- Holds a sliding pawl on a cookie press's toothed rod. Each press has two: one on a fixed floor, one upside down under a moving slide. 400,000 a year.
- Datum: mounting face z = 0, rod's axis x = y = 0.
- Rod: 8 × 8 mm, passes free.
- Pawl: 1 mm plate on the mounting face, 14 mm wide, x = −20.5 to 7.5, front leg 8.5 mm high. Moves 2.6 mm towards +x. Side notches 1.5 mm deep, x = −14.5 to −9.5. It must stay in before the rod is fitted.
- Its spring: 5 mm across, axis z = 5.2, x = −19.5 to −10.7.
- A button must stop at x = −17.9.
- Bosses: 6.4 mm, 6.5 high, radius 14.6, 76° and 256°; 2.9 × 9.5 screws, 7 mm deep.
- Return spring between the housings: 17.2 mm outside, 14.4 inside, seat z = 4.
- The mounting faces are 26.7 mm apart and close by 5.7.
- The fixed pawl lifts with 300 N, briefly 600 N.

The pawl slides here under load, so I choose acetal. The same moulding serves both places, which saves a tool.

The fixed one has the hard job: its pawl pushes it off the floor, and only two screws hold it. A thicker plate would sink in the mould. Instead a collar, 23 mm across and 10.2 mm high, stiffens a 4 mm plate and ties the two screw cups together. The collar also forms the return spring's well, with a 14 mm spigot inside. I estimate 29 MPa at 300 N and 58 MPa at 600 N, against about 65 MPa at yield; the second is for moments only. A collar 9.6 mm high would see 66 MPa at 600 N, 1 MPa over yield, and even a moment's load may not pass that. Stress falls roughly with the square of the height, so 66 × (9.6 / 10.2)² gives about 58 MPa, and two facing collars still stay 0.6 mm apart when they close.

The cups cover the bosses with a 2.5 mm web under each screw's head. Because the cups are set askew, the heads of two facing housings pass 7 mm apart, centre to centre, when they close.

The track is 14.4 mm wide and 1.2 mm deep. A nib on each side stands in the pawl's notch and keeps it in. The front edge stops the button. Everything draws in a straight pull.

CAD program (CadQuery, mm):

```python
"""Pawl housing. Its open face lies on the floor or, turned over, on the carriage."""

import cadquery as cq

WALL = 2.5
DRAFT = 0.75
PLAY = 0.2
BOSS_D = 6.4
BOSS_H = 6.5
CLEAR_D = 3.2
BUTTON_TRAVEL = 2.6
PAWL_T = 1
PAWL_W = 14
PAWL_FRONT = -20.5
PAWL_BACK = 7.5
NOTCH_FRONT, NOTCH_BACK, NOTCH_DEPTH = -14.5, -9.5, 1.5  # a nib of the housing stands in each notch, and keeps the pawl in without the rod
HOUSING_W, HOUSING_T, HOUSING_H, HOUSING_BACK, HOOD_FRONT = 18.8, 4, 10.2, 12.5, -15  # the height bears 600 N and leaves 0.6 between two closed housings
EAR_R, EAR_ANGLE, EAR_D, EAR_BLEND = 14.6, 76, 10, 4  # set askew, so that the screw heads of the two housings pass each other
SPRING_D = 5
SPRING_Z = 5.2
SPRING_SEAT = -10.7
SPIGOT_D = 14
WELL_D = 18
ROD_W = 8
TOOTH_ROOM = 0.6


def up(z):
    return cq.Workplane("XY", origin=(0, 0, z))


def between(x0, x1, width, radius=0):
    """A sketch of a rectangle from x0 to x1, centred on y = 0."""
    sketch = cq.Sketch().push([((x0 + x1) / 2, 0)]).rect(x1 - x0, width).reset()
    if radius:
        sketch = sketch.vertices().fillet(radius).reset()
    return sketch


stop, track, pocket = PAWL_FRONT + BUTTON_TRAVEL, PAWL_W + 2 * PLAY, SPRING_D + 2 * PLAY

outline = (
    between(stop, HOUSING_BACK, HOUSING_W, 0.5)
    .push([((stop + HOOD_FRONT) / 2, 0)])
    .rect(HOOD_FRONT - stop, track, mode="s")
    .reset()
)
housing = up(0).placeSketch(outline).extrude(HOUSING_T, taper=DRAFT)
ears = up(0).slot2D(2 * EAR_R + EAR_D + 0.4, EAR_D + 0.4, EAR_ANGLE).extrude(HOUSING_T, taper=DRAFT)
housing = housing.union(ears)

# the upright inside corners between the ears and the sides
housing = housing.edges(cq.selectors.BoxSelector((-10, -10, 1), (10, 10, HOUSING_T - 1))).fillet(EAR_BLEND)

# a collar round the return spring keeps the pawl's track flat when the dough pushes back
housing = housing.union(up(0).circle(WELL_D / 2 + WALL).extrude(HOUSING_H, taper=DRAFT))

# cups over the bosses, tied to the collar
housing = housing.union(
    up(HOUSING_T).slot2D(2 * EAR_R + EAR_D, EAR_D, EAR_ANGLE).extrude(BOSS_H + WALL - HOUSING_T, taper=DRAFT)
)
housing = housing.cut(up(HOUSING_T).circle(WELL_D / 2).extrude(HOUSING_H - HOUSING_T, taper=-DRAFT))

# spigot for the return spring, hood over the pawl spring
spigot = up(HOUSING_T).circle(SPIGOT_D / 2).extrude(HOUSING_H - HOUSING_T, taper=DRAFT)
hood = (
    up(HOUSING_T)
    .placeSketch(between(HOOD_FRONT + 0.1, SPRING_SEAT + 1, pocket + 3.8, 0.5))
    .extrude(HOUSING_H - HOUSING_T, taper=DRAFT)
)
housing = housing.union(spigot).union(hood)

housing = housing.cut(
    up(0).polarArray(EAR_R, EAR_ANGLE, 360, 2).circle(BOSS_D / 2 + 0.1).extrude(BOSS_H, taper=DRAFT)
)

# the pawl's track, with a nib on each side
nib_front, nib_back = NOTCH_FRONT + BUTTON_TRAVEL + PLAY, NOTCH_BACK - PLAY
nib_x, nib_y = (nib_front + nib_back) / 2, (track - NOTCH_DEPTH) / 2
pawl_track = (
    between(stop, PAWL_BACK + BUTTON_TRAVEL + 0.6, track)
    .push([(nib_x, nib_y), (nib_x, -nib_y)])
    .rect(nib_back - nib_front, NOTCH_DEPTH, mode="s")
    .reset()
)
housing = housing.cut(up(0).placeSketch(pawl_track).extrude(PAWL_T + PLAY))

housing = housing.cut(
    up(0)
    .placeSketch(between(stop, SPRING_SEAT + 0.1, pocket + PLAY))
    .extrude(SPRING_Z + pocket / 2, taper=DRAFT)
)

# the rod passes clear
rod_room = ROD_W + 2 * TOOTH_ROOM
housing = housing.cut(
    up(0).placeSketch(between(-rod_room / 2, rod_room / 2, rod_room, 1)).extrude(HOUSING_H, taper=DRAFT)
)
housing = housing.cut(
    up(0).polarArray(EAR_R, EAR_ANGLE, 360, 2).circle(CLEAR_D / 2 + 0.1).extrude(HOUSING_H, taper=DRAFT)
)

result = housing
```
